- Closes the gear tray of a swinging wheel arm and carries the arm's outer pivot and its stop.
- Datum: pivot axis; x toward the wheel axle, y toward the robot's top, z outward from the motor's face.
- Tray: rim at z 12, walls 1.8 mm; radius 16 round the pivot, 22 round the axle at x 52.5. Bosses for 2.2 mm screws at (−11.3, 0), (22, 14.3) and (38, 19.5).
- Gear pins, 2 mm: at x 15, ending at z 12.9, gear top z 9.3; at x 30.5, ending at z 15.6, gear top z 14.3. Axle head top: z 14.4.
- The well's wall spans z 17.4 to 19.9. It has an 8.3 mm saddle on the pivot axis and a stop notch 22 mm from it, met 25° from x toward y.
- Loads: pivot 80 N, stop 85 N. Swing 26°.
- Hair and grit. 200,000 a year.

Pivot, stop and gear-pin seats all belong to this one piece, so it needs stiffness and wear resistance. Glass-filled nylon, injection moulded, gives both in one shot.

The shell follows the tray's outline and rises to z 16.5 with a 1.8 mm roof, which clears the axle head by 0.3 mm. An 8 mm trunnion runs in the saddle. An 11 mm collar under it, 0.9 mm high, meets the wall, so the rest of the cover does not rub. The trunnion is cored from inside to avoid a thick lump.

The stop is a 5 mm peg with a 2 mm core. At 85 N and a lever of about 2 mm it bends at 85 × 2 / 12 = 14 MPa.

Seats of 2.04 mm steady the outer ends of both gear pins. The first sits in a post reaching down to z 9.5, the second in a pad at z 14.5, so each gear has 0.2 mm of air above it. Screw heads sink into 4.6 mm recesses, clear of the wall.

The model, in FreeCAD:

```python
"""Right arm cover."""

import math
import FreeCAD as App
import Part
from FreeCAD import Vector

DRAFT = 0.6
SMALL_CLEAR = 2.5
PINION, FIRST_WHEEL = (0.5, 12, 0.3), (0.5, 48, -0.3)
FIRST_PINION, SECOND_WHEEL = (0.5, 12, 0.3), (0.5, 50, -0.3)
SECOND_PINION, AXLE_WHEEL = (0.8, 12, 0.3), (0.8, 43, -0.3)
PIN_D = 2
FIRST_Z = 3.3


def centres(a, b):
    return a[0] * (a[1] + b[1]) / 2


ARM_ANGLE = 38
ARM_SWING = 26
FIRST_X = centres(PINION, FIRST_WHEEL)
SECOND_X = FIRST_X + centres(FIRST_PINION, SECOND_WHEEL)
ARM_L = SECOND_X + centres(SECOND_PINION, AXLE_WHEEL)
ARM_R = 16
ARM_END_R = 22
ARM_SPLIT = 12
ARM_W = 16.5
TRUNNION_D = 8
ARM_SCREWS = [(-11.3, 0), (22, -14.3), (38, -19.5)]
STOP_R = 22
STOP_D = 5


def disc(d, z0, z1, at=(0, 0), draft=0):
    """A round pad from level z0 to z1; it narrows on the way by draft."""
    base, way, height = Vector(at[0], at[1], z0), Vector(0, 0, z1 - z0), abs(z1 - z0)
    if draft:
        return Part.makeCone(d / 2, d / 2 - height * math.tan(math.radians(draft)), height, base, way)
    return Part.makeCylinder(d / 2, height, base, way)


def tangent(a, ra, b, rb):
    """The angle at which the tangent on the right of the way from a to b touches both circles."""
    way = math.degrees(math.atan2(b[1] - a[1], b[0] - a[0]))
    side = math.degrees(math.acos((ra - rb) / math.dist(a, b)))
    return way - side


def polar(r, angle, about=(0, 0)):
    return about[0] + r * math.cos(math.radians(angle)), about[1] + r * math.sin(math.radians(angle))


STOP_ANGLE = ARM_SWING / 2 - ARM_ANGLE  # the stop peg swings evenly about the level of the pivot


def arm_outline(z, inside=0):
    """Waisted on the side of the floor, where it passes the belly."""
    pivot, end, lobe = ((0, 0), ARM_R - inside), ((ARM_L, 0), ARM_END_R - inside), (ARM_SCREWS[2], 4.6 - inside)
    first, second = ((FIRST_X, 0), 14.8 - inside), ((SECOND_X, 0), 15.4 - inside)
    circles = [pivot, lobe, end, second, first]
    angles = [tangent(*a, *b) for a, b in zip(circles, circles[1:] + circles[:1])]

    corners = []
    for i, (centre, r) in enumerate(circles):
        start = angles[i - 1]
        sweep = (angles[i] - start) % 360
        if sweep > 270:
            # The tangents cross at the waist before they reach the circle
            half = (sweep - 360) / 2
            points = [polar(r / math.cos(math.radians(half)), start + half, centre)]
        else:
            points = [polar(r, start + part * sweep, centre) for part in (0, 0.5, 1)]
        corners.append([Vector(x, y, z) for x, y in points])

    edges = []
    for points, following in zip(corners, corners[1:] + corners[:1]):
        if len(points) == 3:
            edges.append(Part.Arc(*points).toShape())
        edges.append(Part.LineSegment(points[-1], following[0]).toShape())
    return Part.Wire(edges)


def make_left_arm_cover():
    inside = ARM_W - 1.8
    narrowing = (ARM_W - ARM_SPLIT) * math.tan(math.radians(1))
    cover = Part.makeLoft([arm_outline(ARM_SPLIT, 0.13), arm_outline(ARM_W, 0.13 + narrowing)], True, True)
    cover = cover.cut(Part.Face(arm_outline(ARM_SPLIT, 1.8)).extrude(Vector(0, 0, inside - ARM_SPLIT)))

    # Outer pivot, stop peg, pin seats and sunk screw seats
    stop = polar(STOP_R, STOP_ANGLE)
    cover = cover.fuse(disc(TRUNNION_D + 3, ARM_W, ARM_W + 0.9))
    cover = cover.fuse(disc(TRUNNION_D, ARM_W + 0.9, ARM_W + 3.6))
    cover = cover.cut(disc(TRUNNION_D - 3.6, inside, ARM_W + 1.8, draft=1))
    cover = cover.fuse(disc(STOP_D, ARM_W, ARM_W + 3.4, stop))
    cover = cover.cut(disc(2, inside, ARM_W + 1.8, stop, 1))
    cover = cover.fuse(disc(5, inside, FIRST_Z + 6.2, (FIRST_X, 0), DRAFT))
    cover = cover.fuse(disc(5, inside, inside - 0.2, (SECOND_X, 0)))
    cover = cover.cut(disc(PIN_D + 0.04, FIRST_Z, 13, (FIRST_X, 0)))
    cover = cover.cut(disc(PIN_D + 0.04, FIRST_Z, 15.7, (SECOND_X, 0)))
    for at in ARM_SCREWS:
        cover = cover.fuse(disc(7, ARM_SPLIT, inside, at))
        cover = cover.cut(disc(4.6, ARM_W, ARM_SPLIT + 2.3, at))
        cover = cover.cut(disc(SMALL_CLEAR, ARM_SPLIT, ARM_W, at))
    return cover.removeSplitter()


piece = make_left_arm_cover()

result = piece.mirror(Vector(0, 0, 0), Vector(0, 1, 0))
Part.show(result)
```
